At the front of a robot's welding torch, this piece joins the neck to the contact tip. Distances are from the neck's end face.

- Neck: 14 mm tube, M8 × 1 thread 10 mm deep.
- Contact tip: M6, 7 mm of thread, seated 58 mm ahead.
- Nozzle insulator: 17 mm across, M12 × 1 thread, seated 15 mm ahead. Beyond the thread its bore is 11 mm, and it ends at 44 mm.
- A wire liner 3 mm across runs through the middle up to 51 mm.
- Shielding gas, 20 l/min, comes along the liner and must leave ahead of the insulator.
- 350 A at 60 % duty (270 A continuous), close to the arc.
- Must come off with a hand tool after the nozzle is removed; 1,500 a year.

Three threads on one axis make this a turned part. Free-cutting brass conducts well enough and cuts clean fine threads.

A 4.5 mm bore leaves a ring of 8.8 mm² round the liner for the gas. Two cross holes of 2 mm, 47 mm ahead, let it out: just past the insulator at 44 and before the tip's thread starts at 49.

The smallest section is the relief behind the M8 thread, with 16 mm². The 19 mm collar therefore seats flat on the neck's end and carries current past it. The M6 end has about 35 mm², or 7.6 A/mm² at 270 A. Its temperature is still to be tested.

The stem is 9 mm thick and clears the insulator's 11 mm bore. A blind 5 mm hole in the collar takes a pin spanner, which leaves the collar round and smooth against spatter.

The model, in FreeCAD:

```python
"""Tip holder."""

import FreeCAD as App
import Part
from FreeCAD import Vector

LEAD_IN = 0.5
TIP_HOLDER = [(4.5, -8), (8, -8), (8, 0), (19, 0), (19, 15), (12, 15), (12, 29), (9, 29), (9, 58), (5, 58), (5, 45), (4.5, 44.9)]
FAR = Vector(0, 1, 0)
UP = Vector(0, 0, 1)


def turned(profile):
    """A closed profile of (diameter, z), revolved about z."""
    points = [Vector(d / 2, 0, z) for d, z in profile]
    face = Part.Face(Part.makePolygon(points + points[:1]))
    return face.revolve(Vector(0, 0, 0), UP, 360)


def broken(profile, size=LEAD_IN):
    """A turned profile with a chamfer on each square outside corner."""
    points, out = [Vector(d / 2, 0, z) for d, z in profile], []
    for before, corner, after in zip(points[-1:] + points, points, points[1:] + points[:1]):
        a, b = corner - before, after - corner
        if abs(a.dot(b)) < 1e-6 and a.cross(b).y < 0:
            a.normalize()
            b.normalize()
            out += [corner - a * size, corner + b * size]
        else:
            out.append(corner)
    return [(round(2 * p.x, 3), round(p.z, 3)) for p in out]


holder = turned(broken(TIP_HOLDER))
holder = holder.cut(Part.makeCylinder(6 / 2, 58 - 49, Vector(0, 0, 49)))  # M6 for the contact tip
holder = holder.cut(turned([(6.4, -2), (9, -2), (9, 0), (6.4, 0)]))  # thread relief
holder = holder.cut(turned([(10.4, 15), (13, 15), (13, 17), (10.4, 17)]))  # relief of the M12 thread for the nozzle insulator

# hole for the pin spanner
dot = turned([(0, -2 - 0.3 * 5), (5, -2), (5, 1), (0, 1)])
dot.Placement = App.Placement(Vector(0, TIP_HOLDER[3][0] / 2, TIP_HOLDER[4][1] / 2), App.Rotation(UP, FAR))
holder = holder.cut(dot)

# gas holes
holder = holder.cut(Part.makeCylinder(2 / 2, 9 + 2, Vector(0, -4.5 - 1, 47), FAR))

result = holder
Part.show(result)
```
